- Carries the field terminal block inside a wall box, so that the box's back needs no holes.
- Datum: centre of the box's back.
- Supports: four M4 threaded standoffs at (±54, ±57), 10 mm high.
- Terminal block: 28 x 89 mm, two M4 fixings at (15, 50.9) and (15, -26.9). Once the panel is in, only its front can be reached.
- Wire loom, 11 mm thick: tied down near (-55, -26).
- Room: the box is 149.4 x 200.2 mm inside. Earth studs stand at y 84 and -83, and conduit may enter at either end.
- Load: terminal screws being tightened, tugs on 12 AWG cables. The panel must be earthed through its fixings.
- 1,200 a year.

Earthing through the fixings rules out paint, so the panel is 2 mm galvanised DX51D left bare. It is a flat laser-cut plate, 124 x 130 mm. That reaches 8 mm beyond the standoffs and stops 35 mm short of each end of the box, clear of the earth studs and with room for conduit.

The four corner holes are 4.5 mm, which gives the M4 screws 0.25 mm of play all round for welded standoffs that are slightly out. The terminal block's studs have to hold from behind while their nuts are turned from the front. They are therefore self-clinching and pressed into two 4 mm holes. These need a close size, so they are drilled.

For the loom, two slots of 6 x 2.5 mm leave a bridge 4.5 mm wide. A cable tie passes round it, with no extra part.

The part in build123d (millimetres):

```python
"""Inner panel. Its origin is the centre of its rear face, 10 mm in front of the centre of the box's back."""

from build123d import *

PLATE = 2
TIE_SLOT = (6, 2.5)
TIE_PITCH = 7
STUD_D = 4
PANEL_W = 124
PANEL_L = 130
PANEL_EDGE = 8
PANEL_R = 4
PANEL_HOLE = 4.5
BLOCK_X = 15
BLOCK_Y = 12
BLOCK_PITCH = 11.1
WAYS = 6  # line, neutral, feeder return, feeder, and two for the run signal
PANEL_TIE = (-55, -26)
CORNERS = [(-1, -1), (1, -1), (1, 1), (-1, 1)]
SPACERS = [(i * (PANEL_W / 2 - PANEL_EDGE), j * (PANEL_L / 2 - PANEL_EDGE)) for i, j in CORNERS]
BLOCK_STUDS = [(BLOCK_X, BLOCK_Y + s * (WAYS + 1) * BLOCK_PITCH / 2) for s in (-1, 1)]
drilled = True

with BuildPart() as part:
    with BuildSketch():
        RectangleRounded(PANEL_W, PANEL_L, PANEL_R)
        with Locations(PANEL_TIE), GridLocations(TIE_PITCH, 0, 2, 1):  # bridge for a cable tie
            SlotOverall(*TIE_SLOT, rotation=90, mode=Mode.SUBTRACT)
    extrude(amount=PLATE)
    with Locations(SPACERS):
        Hole(PANEL_HOLE / 2)
    if drilled:
        with Locations(BLOCK_STUDS):
            Hole(STUD_D / 2)

result = part.part
```
